A cleaning hose lives in a recess at the corner of a cabinet. Its nozzle needs a place to hang, where one hand can lift it out sideways.

From the hanging hose's axis:
- Recess wall, painted steel sheet: 31.5 mm to the left; it carries the support
- Cabinet's outer side: 30 mm to the right, and nothing may stand beyond it
- Hose: 40 mm outside diameter
- Cuff above the hose: 47 mm diameter, resting on the support
- The hose weighs 5 N; allow a 50 N downward tug
- 300 a year

A flat fork does it: 3 mm S235, laser cut, welded by its straight edge to the wall and painted with the cabinet.

The slot is 41 mm wide, so the 40 mm hose slides in with 0.5 mm each side while the 47 mm cuff rests 3 mm on each prong. It opens to the right, toward the hand, and its round end is centred on the hose's axis.

The prongs are 11.5 mm wide and end 26 mm beyond the axis. That carries the cuff's full width and stays 4 mm inside the cabinet's side. If the whole 50 N bears at the cuff's outer edge, the weakest section, 8 mm behind the axis, sees 50 x 31.5/39.4 = 40 MPa, which mild steel takes easily. Their outer corners are rounded to 4 mm, because hands pass them every day.

CAD program (build123d, mm):

```python
"""Holster. A fork in the niche, on which the vacuum nozzle hangs."""

from build123d import *

SHEET = 1.5
GAP = 3
SLIM = 20
DOOR_X = ((373, 974), (977, 1354))
JAMB_X = (DOOR_X[0][0] - GAP - SLIM, DOOR_X[1][1] + GAP)
NICHE_X = JAMB_X[1] + SLIM + SHEET
HOSE_D = 40
HOSE_X = 1410
UP = (0, 0, 1)
ADD = Mode.ADD
CUT = Mode.SUBTRACT


def outline(points):
    """A polygon; a third number rounds that corner."""
    with BuildSketch() as sketch:
        Polygon(*[p[:2] for p in points], align=None)
        for u, v, r in (p for p in points if len(p) > 2 and p[2]):
            fillet(sketch.vertices().sort_by_distance((u, v, 0))[0], r)
    return sketch.sketch


def prism(shape, low, high, way=UP, mode=ADD):
    """An outline or a sketch, extruded from low to high along x, y or z."""
    plane = Plane.YZ.offset(low) if way[0] else Plane.XZ.offset(-low) if way[1] else Plane.XY.offset(low)
    extrude(plane * (outline(shape) if isinstance(shape, list) else shape), high - low, dir=way, mode=mode)


def slots(length, width, points, turn=0):
    with BuildSketch() as sketch:
        with Locations(*points):
            SlotOverall(length, width, rotation=turn)
    return sketch.sketch


with BuildPart() as part:
    prism([(NICHE_X - HOSE_X, -32), (26, -32, 4), (26, 32, 4), (NICHE_X - HOSE_X, 32)], -3, 0)
    prism(slots(2 * HOSE_D + 1, HOSE_D + 1, [(HOSE_D / 2, 0)]), -3, 0, mode=CUT)

result = part.part
```
